The crew lifts a battery box's lid off by two long rails on its top, and sometimes ties a small bag to them. Design the rail.

It stands on the flat lid, a painted 1.5 mm aluminium sheet, over two 4.5 mm holes that are 300 mm apart. The fastening must come from inside the lid and may not reach more than 3 mm below the sheet, where a seal and pads lie. A strap must pass under the rail anywhere between its feet.

Take 100 N upward at mid-length as the worst pull, from a snagged strap. The rail lives outdoors, gets scratched and should need no paint. Bare hands touch it. We build 120 a year.

A round rod bent to a flat U gives a smooth grip and two feet in one piece. At 120 a year a simple bender suffices. Stainless 304 needs no paint, only passivation.

Taken as a beam on two supports, 100 N over 300 mm gives 7.5 N m. An 8 mm rod has a section modulus of 50 mm³, so the stress is 149 MPa, below the steel's yield.

The rod's centre line runs 20 mm above the lid, which leaves 16 mm for a strap. The bends have a 12 mm radius on the centre line, so each foot has 8 mm of straight rod.

That straight length sets the thread. Each foot is tapped M4, 5.8 mm deep, and its drilled hole ends at 7.9 mm, just before the bend. A short button-head screw from inside the lid holds each foot.

The model, in OpenSCAD:

```openscad
// Lid rail.

$fn = 96;

PITCH = 0.7;  // M4, ISO 261, coarse
HANDLE_D = 8;
HANDLE_L = 300;
HANDLE_H = 20;
BOW_BEND = 12;
eps = 0.01;

// Plain hole going up from the XY plane.
module hole(d, depth) {
    translate([0, 0, -eps])
        cylinder(d = d, h = depth + eps);
}

// Blind tapped hole; it is drilled three pitches deeper than its thread.
module tapped(m, pitch, depth) {
    hole(m, depth);
    hole(m - pitch, depth + 3 * pitch);
}

// A rod bent to a U, standing on its two ends.
module bow(d, span, height, bend) {
    for (side = [0, 1])
        mirror([side, 0, 0]) {
            translate([span / 2, 0, 0])
                cylinder(d = d, h = height - bend + eps);
            translate([span / 2 - bend, 0, height - bend])
                rotate([90, 0, 0])
                    rotate_extrude(angle = 90)
                        translate([bend, 0])
                            circle(d = d);
        }
    translate([0, 0, height])
        rotate([0, 90, 0])
            cylinder(d = d, h = span - 2 * bend + 2 * eps, center = true);
}

module lid_rail() {
    difference() {
        bow(HANDLE_D, HANDLE_L, HANDLE_H, BOW_BEND);
        for (x = [-HANDLE_L / 2, HANDLE_L / 2])
            translate([x, 0, 0])
                tapped(4, PITCH, 5.8);
    }
}

lid_rail();
```
